A vertical ball screw axis needs a lower end piece that guides the screw's end and takes the lift's blow when it overruns. Measured from the column's back face and middle plane, the screw's axis is 62.5 mm forward; its 15 mm journal runs in a bearing 32 mm across and 9 mm wide, below a polyurethane buffer ring of 34 × 22 × 10 mm. The column above is 92 mm wide and offers M4 threads 41 mm to each side and 8 mm forward, M3 threads at 42 and 64 mm, and two 5 mm pins at 32 and 7.5 mm. A foot supports the rear 67 mm from below. A front cover lies 87.5 mm forward over a width of 41 mm, and its sides slope back to 82.3 mm at 66 mm across, where lips that reach back to 81.5 mm run out to 71 mm across; its two M4 screws sit 11 mm to each side and 10 mm above the foot. The drive can press on the buffer with 4.1 kN; 200 are needed a year.

The blow should go straight down into the foot, not through small screws, so the part is a solid plate that stands between column and foot. It is milled from 6061-T6, 20 mm thick.

The bearing is pressed into a seat 13 mm deep from below, and the buffer sits in a recess 3 mm deep from above. That leaves a 4 mm web between them. At the seat's edge, 4.1 kN gives 4,100 / (π × 32 × 4) = 10 N/mm² in shear. A 24 mm hole lets the 20 mm screw through.

One pin has a round hole and the other a slot, which takes up the error in their distance. The four screws' heads are sunk from below, so that the plate stands flat. The front corners are bevelled to follow the cover, and the plate's front edge has two M4 threads for it.

The part in build123d (millimetres):

```python
"""Column bottom plate. Holds the floating bearing, and stands on the foot, which takes the blow on its buffer

x runs across from the column's middle plane, y up from the foot and z forward from the column's back face:
NEAR points down, FAR up the column and UP to the front.
"""

from build123d import *

PITCH = {3: 0.5, 4: 0.7, 5: 0.8, 6: 1, 16: 1.5}  # M16 is a fine thread
CLEARANCE = {3: 3.4, 4: 4.5, 5: 5.5, 6: 6.6}
COUNTERBORE = {3: 6, 4: 7.5, 5: 9.5, 6: 11}
DOWEL_SLIP = 0.02
DOWEL_SLOT = 1
SEAT_TIGHT = -0.02
LEAD_IN = 0.5
SCREW_HOLE = 24
BEARING_D = 32
FLOATING_T = 20
FLOATING_SEAT = 13
BUFFER_D = 34
BUFFER_SUNK = 3
COVER_T = 2.5
COLUMN_W = 92
COLUMN_WALL_H = 72
COLUMN_H = 90
COLUMN_AXIS = 62.5
COLUMN_COVER_SCREWS = 22
COLUMN_PLATE = [(COLUMN_W / 2, 0), (COLUMN_W / 2, COLUMN_WALL_H), (35.5, 79), (20, COLUMN_H - COVER_T)]
COLUMN_END_SCREWS = {4: [(-41, 8), (41, 8)], 3: [(-42, 64), (42, 64)]}  # by thread size
COLUMN_END_GRIP = 7
COLUMN_END_DOWELS = [(s * 32, 7.5) for s in (-1, 1)]
FAR = (0, 1, 0)
NEAR = (0, -1, 0)
UP = (0, 0, 1)
SIDES = (-1, 1)
HANGING = (Align.CENTER, Align.CENTER, Align.MAX)


def facing(points, out):
    """A place at each point, with its z axis pointing out of the face."""
    return [Plane(p, z_dir=out).location for p in points]


def drilled(points, out, d, depth):
    with Locations(*facing(points, out)):
        Cylinder(d / 2, depth, align=HANGING, mode=Mode.SUBTRACT)


def tapped(points, out, size, depth, through=False):
    drilled(points, out, size, depth)
    if not through:
        drilled(points, out, size - PITCH[size], depth + 2 * PITCH[size])


def counterbored(points, out, size, thickness, grip):
    """Holes for cap screws whose heads bear on `grip` of the thickness."""
    drilled(points, out, CLEARANCE[size], thickness)
    drilled(points, out, COUNTERBORE[size], thickness - grip)


def seat(points, out, d, depth):
    """Bores with a lead-in chamfer, for bearings, pilots and dowels."""
    drilled(points, out, d, depth)
    with Locations(*facing(points, out)):
        Cone(d / 2, d / 2 + LEAD_IN, LEAD_IN, align=HANGING, mode=Mode.SUBTRACT)


def dowel_holes(points, out, d, depth):
    seat(points, out, d, depth)
    pilot = round(d) - 0.2
    drilled(points, out, pilot, depth + 0.5)
    with Locations(*[at * Pos(0, 0, -depth - 0.5) for at in facing(points, out)]):
        Cone(0, pilot / 2, 0.3 * pilot, align=HANGING, mode=Mode.SUBTRACT)


def dowel_slots(points, out, along, size, depth):
    """Slots that hold their dowels across the direction `along` only."""
    for at in points:
        with BuildSketch(Plane(at, x_dir=along, z_dir=out)) as slot:
            SlotCenterToCenter(DOWEL_SLOT, size + DOWEL_SLIP)
        extrude(slot.sketch, amount=depth, dir=-Vector(out), mode=Mode.SUBTRACT)


def dowel_seats(points, out, size, depth):
    """A hole for the first dowel and a slot for the second, which takes up the error in their distance."""
    first, second = points
    dowel_holes([first], out, size + DOWEL_SLIP, depth)
    dowel_slots([second], out, Vector(second) - Vector(first), size, depth)


def symmetric(half):
    """A whole outline from its right half, which runs from the bottom to the top."""
    return half + [(-x, z) for x, z in reversed(half)]


def section(plane, outline, voids=()):
    with BuildSketch(plane) as sketch:
        Polygon(*outline, align=None)
        for void in voids:
            Polygon(*void, align=None, mode=Mode.SUBTRACT)
    return sketch.sketch


def floating_seat(axis):
    """A 6002 is pressed into the near face, and the screw slides in it as it warms; the buffer sits in the far one."""
    drilled([(0, 0, axis)], NEAR, SCREW_HOLE, FLOATING_T)
    seat([(0, 0, axis)], NEAR, BEARING_D + SEAT_TIGHT, FLOATING_SEAT)
    drilled([(0, FLOATING_T, axis)], FAR, BUFFER_D + 0.2, BUFFER_SUNK)


with BuildPart() as p:
    extrude(section(Plane.XZ, symmetric(COLUMN_PLATE)), amount=FLOATING_T, dir=FAR)
    floating_seat(COLUMN_AXIS)
    dowel_seats([(x, FLOATING_T, z) for x, z in COLUMN_END_DOWELS], FAR, 5, 8)
    for size, places in COLUMN_END_SCREWS.items():
        counterbored([(x, 0, z) for x, z in places], NEAR, size, FLOATING_T, COLUMN_END_GRIP)
    tapped([(s * COLUMN_COVER_SCREWS / 2, FLOATING_T / 2, COLUMN_H - COVER_T) for s in SIDES], UP, 4, 6.5)

result = p.part
```
